The left half of a dispensing robot's base needs a top that keeps spilt oil off the electrics below. Sizes are left of the machine's centreline and behind the base's front wall.

- Long edges: slots 5 mm high, with their bottoms at 56 and 209 mm. They are open to the rear until the rear panel is fitted.
- Front wall at 0, rear panel at 477 mm.
- A cable chain's end is screwed on from above with two M3 screws, at 95 left, 177.5 and 186.5 behind.
- Five thin leads come up at 95 left, 215 behind.
- The deck must be bonded to earth from below.
- A hand may lean on it with 50 N.
- All edges must be oil-tight, and the sheet must come out for service.

600 a year.

A flat sheet that slides in from the rear needs no screws of its own. It is 3 mm 5052, laser-cut and anodised. In the 5 mm slots it leaves 2 mm for foam strips, stuck under its long edges, which press it up against the slots' lips.

It is 152 mm wide, 0.5 mm short of each slot's bottom, and 473 mm long, which leaves 2 mm at each end for a squeezed seal.

The chain's M3 threads are cut straight into the sheet; 3 mm gives six turns. Under 50 N in the middle it bends about 0.1 mm, and the load only squeezes the foam under its long edges further. A 20 mm hole takes the leads' grommet. A 4 mm hole near the rear takes a stud pressed in flush, for the earth lead underneath, so nothing of it stands up on the deck. Anodising insulates, so a spot round this hole is masked on the underside, and the lead's lug lies there on bare metal, under a toothed washer.

The model, in FreeCAD:

```python
"""Deck left. x is measured from the machine's centreline, negative to the left; y runs to the rear from 13 mm in front of the front wall; z runs up from the sheet's underside."""

import FreeCAD as App
import Part
from FreeCAD import Vector

STUD_D = 4
BASE_FRONT, BASE_REAR = 13, 490
DECK_T = 3
PLAY = 0.5
DECK_SLOT_IN, DECK_SLOT_OUT = 56, 209
SEAL_GAP = 2
DECK_Y = (BASE_FRONT + SEAL_GAP, BASE_REAR - SEAL_GAP)
DECK_EARTH = (150, 468)
GROMMET_HOLE = 20
END_SCREWS = (15.5, 24.5)
Y_CHAIN = dict(name="Y", w=24, h=15, side=4, bar=2, lift=2.2, bend=57, links=12, origin=(-95, 175, 142.7), way=(0, -1, 0), end=125, rise=43)
DECK_GROMMET = (Y_CHAIN["origin"][0], 228)
UP = Vector(0, 0, 1)


def patch(x, y, height, radius):
    """A plate with rounded corners between two pairs of limits."""
    w, h = abs(x[1] - x[0]), abs(y[1] - y[0])
    plate = Part.makeBox(w, h, height, Vector(min(x), min(y), 0))
    corners = [e for e in plate.Edges if e.BoundBox.ZLength > height / 2]
    return plate.makeFillet(radius, corners)


def drill(shape, d, spots, way, depth):
    return shape.cut([Part.makeCylinder(d / 2, depth, Vector(x, y, 0), way) for x, y in spots])


def chain_screws(chain, moving):
    """Where the screws of a chain's end link stand, as (x, y)."""
    start, way = Vector(*chain["origin"]), Vector(*chain["way"])
    points = [start + way * (chain["end"] * moving - t) for t in END_SCREWS]
    return [(p.x, p.y) for p in points]


side = -1

sheet = patch((side * (DECK_SLOT_IN + PLAY), side * (DECK_SLOT_OUT - PLAY)), DECK_Y, DECK_T, radius=1)
sheet = drill(sheet, STUD_D, [(side * DECK_EARTH[0], DECK_EARTH[1])], UP, DECK_T)
if side < 0:
    sheet = drill(sheet, 3, chain_screws(Y_CHAIN, False), UP, DECK_T)
    sheet = drill(sheet, GROMMET_HOLE, [DECK_GROMMET], UP, DECK_T)

result = sheet
Part.show(result)
```
